A soft bag with 1.5 l of cooling water rides on the back of a running robot of 49 kg. It needs a hard cover that carries it and protects it in a fall backward. Full, it weighs 1.6 kg, and running shakes it at 2.5 g.

Datum: waist axis, X forward, Z up from the torso's zero level. The bag fills x = -170 to -86 mm, y ±54, z 239 to 426, and a hook-and-loop patch holds it to the cover. Its flat neck, 100 x 4, sticks out backward at z = 423 and must stay reachable for cleaning. A 6 mm hose leaves downward at x = -140, y = 0; an 8 mm hose leaves upward at x = -125, y = 30. The torso's rear cover is flat at x = -82 out to y = ±70; beyond that it curves forward, by over 10 mm at y = ±106. Behind it, M3 threads in the frame at x = -63 are reached through holes at y = ±62, z = 236 and 418. A pump box ends at z = 200 below, and a foam pad begins at z = 478 above. We build 100 a year.

The water's load is small, 1.6 x 2.5 x 9.81 = 39 N on four screws; the fall is what matters. The four posts, 65 mm² each, crush at about 45 MPa, so at 4 x 65 x 45 = 11,700 N, 24 times the robot's weight. To stay under that, a landing at 3 m/s needs 3² / (2 x 24 x 9.81) = 0.019 m of give, which a hard cover on hard ground hasn't got. So the posts crush in such a fall, and as drawn the cover doesn't protect the bag. It must get foam on its rear wall, about 60 mm thick, since foam gives only about half its thickness and pushes less at first than at the end. The foam must leave the neck and the screws free. The wall must get stiffer too: 11,700 N spread over some 180 x 180 is 0.36 MPa, which would press 2 mm of nylon into the bag between the posts. Then it must pass a drop test with a full bag and the robot's weight behind it before it runs. I make a cup that is open toward the torso, printed in PA12, since a mould of this size wouldn't pay at 100 a year.

It is 212 wide, 217 high and 90 deep, with 2 mm walls. Its sides reach past the flat of the torso's cover, so a gap of over 10 mm stays open there; the posts stand on the flat. The rear edges are rounded 16 mm, so that a fall doesn't land on a sharp corner.

Four posts, 11 across, run the full depth beside the bag, with 2.5 mm to spare on each side. The screws go in from behind and their heads sit at the bottom, on 2 mm of nylon. M3 x 25 screws then reach the frame, and the posts don't get squeezed over their length.

A slot of 102 x 8 in the rear wall lets the neck out. The hoses pass through holes of 12 mm in the floor and 18 mm in the roof.

CAD program (CadQuery, mm):

```python
"""Back pack."""

import cadquery as cq

CLEAR = {2.5: 2.9, 3: 3.4, 4: 4.5, 5: 5.5, 6: 6.6}
COUNTERBORE = {3: 6.2, 4: 8, 5: 9.5, 6: 11}
COVER_WALL = 2
PANEL_X = 82
PACK_SCREWS = [(y, z) for y in (-62, 62) for z in (236, 418)]
PACK = (-172, 106, 219, 436)
PUMP_PORT_X = -140
FILL_PORT = (-125, 30)


def back_box(sizes, screws, edge):
    """A cup, open toward the torso's rear cover, with posts for its screws."""
    back, half, low, high = sizes
    depth = -PANEL_X - back
    box = (
        cq.Workplane("XY", origin=(back, 0, low))
        .box(depth, 2 * half, high - low, centered=(False, True, False))
        .edges("|X")
        .fillet(edge + 6)
        .faces("<X")
        .edges()
        .fillet(edge)
        .faces(">X")
        .shell(-COVER_WALL)
    )
    posts = cq.Workplane("YZ", origin=(back + 1, 0, 0)).pushPoints(screws).circle(11 / 2).extrude(depth - 1)
    rear = cq.Workplane("YZ", origin=(back, 0, 0)).pushPoints(screws)
    clearance = rear.circle(CLEAR[3] / 2).extrude(depth)
    counterbores = rear.circle(COUNTERBORE[3] / 2).extrude(depth - 2)
    return box.union(posts).cut(clearance).cut(counterbores)


slot = (
    cq.Workplane("XY")
    .box(23, 102, 8, centered=(False, True, False))
    .edges("|X")
    .fillet(2)
    .translate((PACK[0] - 1, 0, PACK[3] - 17))
)
pump_port = cq.Workplane("XY", origin=(PUMP_PORT_X, 0, PACK[2])).circle(12 / 2).extrude(COVER_WALL)
fill_port = cq.Workplane("XY", origin=(*FILL_PORT, PACK[3])).circle(18 / 2).extrude(-COVER_WALL)

pack = back_box(PACK, PACK_SCREWS, 16).cut(slot).cut(pump_port).cut(fill_port)

result = pack
```
